A slim dosing head is built on an L-shaped frame that closes its front and lines one side. It needs an enclosure for everything else.

Datum: x back from the front face, y from the middle, z up from the lower end.

- Frame: front wall from y = -18.4 to 19, z = 1.6 to 178.4; side wall with its outer face at y = 19.
- Boards and leads reach x = 46, the motor's socket 46.5.
- M3 threads for holding it: x = 22, z = 5.5 and 174.5, on both sides. They are in two cross plates, whose edges on the open side stand at y = -18.75.
- Two M3 screws of a bracket pass through at y = 19, x = 17.8 and 26.2, z = 75.2.
- An M14 panel connector stands on top at x = 21, y = 0. Its flat faces back, 6 mm from its axis, and must stop it turning.
- Goes on from behind, over finished wiring. Saline drips.
- 300 a year; no moulds.

I fold it from one blank of 1 mm 5052-H32, which takes a tight 1 mm inside bend. The blank makes the back, both sides and both ends; the front stays open because the frame closes it. Outside it measures 180 x 50 x 40 mm, so the back's inner face is at x = 49, 3 mm behind the leads and 2.5 mm behind the motor's socket.

It has 0.6 mm of play at each end and at the frame's free edge, for coating and the scatter of the folds. At the cross plates' edges it has only 0.25 mm, for coating alone: there the sides spring and are screwed down. The side seams stay open, so the sides can spring over the frame, and only the corners are welded. Unsealed, this lets saline in: the top has a 0.2 mm slit along each side and a 0.6 mm gap over the frame's front wall, and a gap of 0.6 mm runs down the frame's free edge. Once the cover is screwed on, I close all four with a bead of neutral-cure silicone. At the front it is wiped flush, because the syringe holder is then screwed on over the free edge's gap from z = 2.5 to 57. To take the cover off again, the holder comes off first and the bead is cut. Reliefs beside the bends keep the corners from tearing.

The connector's hole is a 14.4 mm D with its flat 6.2 mm from the centre. The fixing holes are 3.6 mm and the bracket's 3.8, so that the folds needn't be exact.

The part in build123d (millimetres):

```python
"""Cover."""

import math
from typing import NamedTuple
from build123d import *

PITCH = {2: 0.4, 2.5: 0.45, 3: 0.5, 5: 0.8, 6: 1, 8: 1.25}
CLEAR = {2.5: 2.9, 3: 3.4}
POINT = 118
PX = (1, 0, 0)
NY = (0, -1, 0)
PZ = (0, 0, 1)
UP = (Align.CENTER, Align.CENTER, Align.MIN)
CORNER = (Align.MIN, Align.MIN, Align.MIN)


class Holes(NamedTuple):
    """A pattern of like holes: their mouths, the way in, size and depth."""
    at: list
    way: tuple
    d: float
    depth: float
    kind: str = "drill"  # drill, tap, ream or flat
    through: bool = True
    mouth: float = 0  # diameter of a 90 degree countersink or lead-in
    recess: tuple = ()  # counterbore: diameter, depth

    @property
    def core(self):
        """Diameter of the drill."""
        return {"tap": self.d - PITCH.get(self.d, 0), "ream": round((self.d - 0.2) * 20) / 20}.get(self.kind, self.d)

    @property
    def drilled(self):
        """Depth of the drill's full diameter."""
        return self.depth + (0 if self.through else {"tap": 2.5 * PITCH.get(self.d, 0), "ream": 0.8}.get(self.kind, 0))


HEAD_L, HEAD_D, HEAD_W = 180, 50, 40
SHEET, FOLD_R, SEAM, RELIEF = 1, 1, 0.2, 1
COVER_R = 3
COVER_SCREW_X, COVER_SCREW_Z = 22, (5.5, 174.5)
SOCKET_X = 21
SOCKET_D = 14
SOCKET_HOLE = 14.4
SOCKET_FLAT = 6  # from the axis: it keeps a socket from turning in its D-shaped hole
SIDE_OUT = HEAD_W / 2 - SHEET
MOUNT_X = 22
MOUNT_Z = 67
MOUNT_SCREW_X = 4.2
MOUNT_SCREW_Z = 8.2
MOUNT_SCREWS = [(MOUNT_X + s * MOUNT_SCREW_X, MOUNT_Z + MOUNT_SCREW_Z) for s in (-1, 1)]


def bore(*patterns):
    """Cuts patterns of holes into the piece that is being built."""
    for h in patterns:
        with Locations(*[Plane(p, z_dir=h.way) for p in h.at]):
            Cylinder(h.d / 2, h.depth, align=UP, mode=Mode.SUBTRACT)
            if h.mouth:
                Cone(h.mouth / 2, h.d / 2 - 0.1, (h.mouth - h.d) / 2 + 0.1, align=UP, mode=Mode.SUBTRACT)
            if h.recess:
                Cylinder(h.recess[0] / 2, h.recess[1], align=UP, mode=Mode.SUBTRACT)
            if not h.through and h.kind != "flat":
                Cylinder(h.core / 2, h.drilled, align=UP, mode=Mode.SUBTRACT)
                with Locations((0, 0, h.drilled)):
                    Cone(h.core / 2, 0, h.core / 2 / math.tan(math.radians(POINT / 2)), align=UP, mode=Mode.SUBTRACT)


def block(x, y, z, mode=Mode.ADD):
    """A box between two values on each axis."""
    with Locations((min(x), min(y), min(z))):
        Box(abs(x[1] - x[0]), abs(y[1] - y[0]), abs(z[1] - z[0]), align=CORNER, mode=mode)


def socket_holes(*faces):
    """Cuts D-shaped holes through the sheet under these planes, with the flat toward their x."""
    with BuildSketch() as hole:
        Circle(SOCKET_HOLE / 2)
        split(bisect_by=Plane.YZ.offset(SOCKET_FLAT + (SOCKET_HOLE - SOCKET_D) / 2), keep=Keep.BOTTOM)
    for face in faces:
        extrude(face * hole.sketch, SHEET, -face.z_dir, mode=Mode.SUBTRACT)


out_r, ear = FOLD_R + SHEET, FOLD_R + SHEET + SHEET / 2
# Folded from one blank. The seams stay open, so that the sides spring over the chassis; only the four corners are welded shut and dressed, and drawn open.
# Once it is screwed on, silicone closes the top's seams and the gaps over the chassis' front wall and down its free edge
with BuildPart() as cover:
    with BuildSketch(Plane.XZ):  # lower end, back and top
        with Locations((0, HEAD_L / 2)):
            RectangleRounded(2 * HEAD_D, HEAD_L, COVER_R)
            RectangleRounded(2 * (HEAD_D - SHEET), HEAD_L - 2 * SHEET, COVER_R - SHEET, mode=Mode.SUBTRACT)
    extrude(amount=SIDE_OUT - SEAM, both=True)
    for s in (-1, 1):  # bend reliefs
        block((HEAD_D - SHEET, HEAD_D), (s * (HEAD_W / 2 - ear), s * HEAD_W), (COVER_R, HEAD_L - COVER_R), Mode.SUBTRACT)
    with BuildSketch(Plane.XY.offset(COVER_R + RELIEF)):  # the sides
        RectangleRounded(2 * HEAD_D, HEAD_W, out_r)
        RectangleRounded(2 * (HEAD_D - SHEET), HEAD_W - 2 * SHEET, FOLD_R, mode=Mode.SUBTRACT)
    extrude(amount=HEAD_L - 2 * (COVER_R + RELIEF))
    for s in (-1, 1):
        block((0, HEAD_D - ear), (s * SIDE_OUT, s * HEAD_W / 2), (0, HEAD_L))
    split(bisect_by=Plane.YZ)
    socket_holes(Plane((SOCKET_X, 0, HEAD_L), PX, PZ))
    bore(Holes([(COVER_SCREW_X, HEAD_W / 2, z) for z in COVER_SCREW_Z], NY, CLEAR[3] + 0.2, HEAD_W),
         Holes([(x, HEAD_W / 2, z) for x, z in MOUNT_SCREWS], NY, CLEAR[3] + 0.4, SHEET))

result = cover.part
```
